- Turns a crank pin's circle into a straight stroke, and passes it through a spring to a bar that rows four toy legs.
- Datum: the yoke's middle plane, y rearward, z up from the floor, at mid-stroke.
- Crank: axis across the stroke at y 53.1, z 27.1; acetal pin 4 mm, circling at 1.3 mm radius, 3.8 turns a second. The pin comes down from above.
- Guides: three fixed ABS saddles at y 31, 39 and 53, with slots 3.2 mm wide, floors at z 19 and tops at z 21.2.
- Spring: 4.4 mm outside, 12 mm long as fitted, along y from 29 to 41 at z 24.9. It is laid in from above.
- Bar: underside at z 27.4. Its two fingers, 2 mm wide, reach down over the spring's ends.
- Force: about 3 N running, up to 16 N when a leg is held.
- 200,000 a year, no servicing.

Acetal slides in the ABS saddles without much wear, and moulding makes guide, trough and fork in one piece. The crank pin is acetal too, and that pair wears and squeaks when dry, so the fork gets a dab of grease at assembly, of a kind that doesn't attack ABS.

A keel 3 mm wide runs down to z 19 and slides in the three slots. On it sits a trough with a 4.6 mm bore and 1.2 mm walls. Its window is 12 mm long, the spring's fitted length, so the spring stays preloaded between the end walls. Slots 2.2 mm wide through those walls let the bar's fingers press on the same spring ends. The bar can therefore give way in either direction with one spring.

The fork is open at the top, so the crank pin simply drops in. It is 4.15 mm wide for the 4 mm pin and deep enough for the pin's 2.6 mm rise and fall. Each prong is 2.6 mm thick: 16 N × 3.6 mm / 3.4 mm³ = 17 MPa at its root. Between trough and fork the yoke is only the low keel.

The model, in build123d:

```python
"""Yoke. At mid-stroke. A keel, with a trough for the relief spring and a fork that the eccentric's pin drops into."""

import math
from build123d import *

DRAFT = 1  # degrees, on walls
PLAY = 0.2  # on the diameter of a moulded running fit
TAIL_Z = 21.5
TAIL_H = 5.7
BAR_Z = TAIL_Z + TAIL_H + 0.2
SLOT_PLAY = 0.15
THROW = 1.3
CRANK_PIN_D = 4
RELIEF_SPRING = (0.6, 4.4, 12, 15)  # wire, outside, fitted, free
RELIEF_Y = 29
RELIEF_Z = 24.9
FINGER_W = 2
YOKE_W, YOKE_Z, PRONG_T, TROUGH_WALL = 3, (19, 30.2), 2.6, 1.2
MODULE = 0.5
AXLE_T = 40
IDLER_T = 32
CRANK_T = 36
WHEEL_D = 34


def meshed(centre, teeth, angle):
    reach = MODULE * sum(teeth) / 2
    return centre[0] + reach * math.cos(math.radians(angle)), centre[1] + reach * math.sin(math.radians(angle))


IDLER_WAY = 146
CRANK_WAY = 180
AXLE_AT = (85, WHEEL_D / 2)
IDLER_AT = meshed(AXLE_AT, (AXLE_T, IDLER_T), IDLER_WAY)
CRANK_AT = meshed(IDLER_AT, (IDLER_T, CRANK_T), CRANK_WAY)
SIDE_VIEW = Plane.XZ  # sketches in (x, z)
ACROSS = Plane.YZ  # sketches in (y, z), pulled along x


def rise(angle):
    return math.tan(math.radians(angle))


def inset(runs, by):
    """The same outline, further in. An outline is a list of runs: a corner, or the points of a curve."""
    points = [Vector(*p) for run in runs for p in run]
    turn = math.copysign(1, sum(a.cross(b).Z for a, b in zip(points, points[1:] + points[:1])))
    moved = []
    for before, p, after in zip(points[-1:] + points, points, points[1:] + points[:1]):
        a, b = (Vector(-v.Y, v.X).normalized() * turn for v in (p - before, after - p))
        moved.append(p + (a + b) * (by / (1 + a.dot(b))))
    moved = iter(moved)
    return [[tuple(next(moved))[:2] for _ in run] for run in runs]


def closed(runs):
    edges = []
    for run, following in zip(runs, runs[1:] + runs[:1]):
        if len(run) > 1:
            edges.append(Edge.make_spline(run))
        if (run[-1] - following[0]).length > 1e-6:
            edges.append(Edge.make_line(run[-1], following[0]))
    return Wire(edges)


def layered(runs, levels, on=Plane.XY):
    """A solid through one outline at several levels (height, inset)."""
    return Solid.make_loft([closed([[on.from_local_coords((*p, high)) for p in run] for run in inset(runs, by)]) for high, by in levels], True)


def drafted(runs, start, end, draft=DRAFT, on=Plane.XY):
    """An outline pulled from start to end, and narrower there by its draft."""
    return layered(runs, ((start, 0), (end, abs(end - start) * rise(draft))), on)


def corners(*points):
    return [[p] for p in points]


def oblong(x0, x1, y0, y1):
    return corners((x0, y0), (x1, y0), (x1, y1), (x0, y1))


TROUGH_Z = RELIEF_Z - RELIEF_SPRING[1] / 2 - 0.1  # the floor under a relief spring

(low, top), (_, spring, fitted, _), (y, z) = YOKE_Z, RELIEF_SPRING, CRANK_AT
bore, floor, brim, gap = (spring + PLAY) / 2, TROUGH_Z - TROUGH_WALL, BAR_Z - 0.2, (CRANK_PIN_D + SLOT_PLAY) / 2
front, rear, half = RELIEF_Y - 1.6, RELIEF_Y + fitted + 1.6, YOKE_W / 2
flank = lambda high: gap + (high - z) * rise(0.5)
with BuildPart() as yoke:
    add(drafted(oblong(-half, half, front + 0.3, y + gap + PRONG_T), floor, low, 0.5))
    add(drafted(oblong(-half, half, rear - 1, y + gap + PRONG_T), floor, top, 0.5))
    add(drafted(oblong(-half - 1, half + 1, rear - 2, y - gap - PRONG_T), TROUGH_Z, top + 1, -0.5), mode=Mode.SUBTRACT)
    add(drafted(oblong(-bore - TROUGH_WALL, bore + TROUGH_WALL, front, rear), floor, brim, 0.5))
    with BuildSketch(SIDE_VIEW.offset(-RELIEF_Y)):
        Polygon((bore, TROUGH_Z), (bore + 0.05, brim + 1), (-bore - 0.05, brim + 1), (-bore, TROUGH_Z), align=None)
    extrude(amount=-fitted, mode=Mode.SUBTRACT)
    add(drafted(oblong(-(FINGER_W + PLAY) / 2, (FINGER_W + PLAY) / 2, front - 1, rear + 1), TROUGH_Z, brim + 1, -0.5), mode=Mode.SUBTRACT)
    seat = z - THROW - CRANK_PIN_D / 2 - 0.3
    prong = [(gap - 0.8, seat), (flank(seat + 0.8), seat + 0.8), (flank(top - 1), top - 1), (gap + 1.6, top + 1)]
    with BuildSketch(ACROSS):
        Polygon(*[(y + s, high) for s, high in prong], *[(y - s, high) for s, high in prong[::-1]], align=None)
    extrude(amount=YOKE_W, both=True, mode=Mode.SUBTRACT)

result = yoke.part
```
